This part closes the front of a countertop machine's welded steel cabinet around its service doorway. Measured from the left face and the counter, the cabinet is 500 mm wide and runs from z 20 to 363.5, with its lower right corner rounded to 25; a tank slides out at x 47 to 283 with its underside at z 27.2, a tray at x 32 to 226 up to z 172, and sugar cartridges at x 309 to 475 between z 47 and 292. The door lock's cam, 16 wide, turns about x 96, z 191, reaches 35 to the left just behind this part, and must hold a 100 N pull; a 2 mm strut can brace the catch from behind at x 55. The door's stay crosses at x 274 to 372, z 361.3 to 363.3, and 300 are needed a year.

The frame must leave the largest doorway and still give the lock something to hold. It is one flat piece of 1.2 mm DC01, laser cut, to be welded into the cabinet and coated with it.

The opening runs from x 22 to 484 and up to z 345. Its sill is at z 27 on the left, 0.2 below the sliding tank; on the right, where nothing slides so low, it rises to 44.

A tongue reaches in to x 70, so the cam overlaps it by 9 mm. Its lower edge at z 177 clears the tray by 5. From the strut's face to the middle of the overlap is 9.5 mm, where the tongue is about 35 high: 100 × 9.5 / (35 × 1.2² / 6) = 113 MPa, below yield. Without the strut the lever would be over 40 mm and the tongue would bend.

A notch 120 wide and 3.7 deep in the top edge lets the stay pass.

The part in FreeCAD (millimetres):

```python
"""Front frame. Round the doorway. Its tongue is the keeper of the lock, its sill is deeper on the right, and the stay passes its top"""

import math
import FreeCAD as App
import Part
from FreeCAD import Vector

WIDTH = 500
FOOT_H = 20
DECK_Z = 365
SKIN, DECK_T, CORNER_R = 1.2, 1.5, 25
FRONT = 16
UNDER_DECK = DECK_Z - DECK_T
DOORWAY = (22, 27, 484, 345)
SILL_STEP = (292, 44)
STAY_DOOR = (385, 8)
STAY_DECK = (265, 30)
BUSH_L = 2.5
STAY_Z = DECK_Z - SKIN - BUSH_L
LOCK_X = 96
LOCK_Z = 191
CAM_L = 35


def outline(corners, y):
    """A face across Y through corners (x, z, radius)."""
    points, ends = [Vector(x, y, z) for x, z, r in corners], []
    for k, (p, (x, z, r)) in enumerate(zip(points, corners)):
        back = (points[k - 1] - p).normalize()
        ahead = (points[(k + 1) % len(points)] - p).normalize()
        half = back.getAngle(ahead) / 2
        middle = (back + ahead).normalize()
        ends.append((p + back * (r / math.tan(half)), p + middle * (r / math.sin(half) - r), p + ahead * (r / math.tan(half))))
    edges = []
    for (a, crown, b), following in zip(ends, ends[1:] + ends[:1]):
        edges.append(Part.Arc(a, crown, b).toShape())
        edges.append(Part.makeLine(b, following[0]))
    return Part.Face(Part.Wire(edges))


def oblong(x0, z0, x1, z1, r):
    return [(x0, z0, r), (x1, z0, r), (x1, z1, r), (x0, z1, r)]


def pad(start, end, corners):
    """Extrudes an outline along Y from start to end."""
    return outline(corners, start).extrude(Vector(0, end - start, 0))


CABINET = [(0, FOOT_H, 2 * SKIN), (WIDTH, FOOT_H, CORNER_R), (WIDTH, UNDER_DECK, 2 * SKIN), (0, UNDER_DECK, 2 * SKIN)]

(x0, z0, x1, z1), (step_x, step_z) = DOORWAY, SILL_STEP
tongue = LOCK_X - CAM_L + 9
frame = pad(FRONT, FRONT + SKIN, CABINET)
frame = frame.cut(pad(0, FRONT + 2, [
    (x0, z0, 6), (step_x, z0, 6), (step_x + step_z - z0, step_z, 6), (x1, step_z, 10), (x1, z1, 6), (x0, z1, 6),
    (x0, LOCK_Z + 40, 6), (tongue, LOCK_Z + 14, 4), (tongue, LOCK_Z - 14, 4), (x0, LOCK_Z - 14, 6),
]))
frame = frame.cut(pad(0, FRONT + 2, oblong(STAY_DECK[0], STAY_Z - 1.5, STAY_DOOR[0], DECK_Z + 2, 1)))

result = frame
Part.show(result)
```
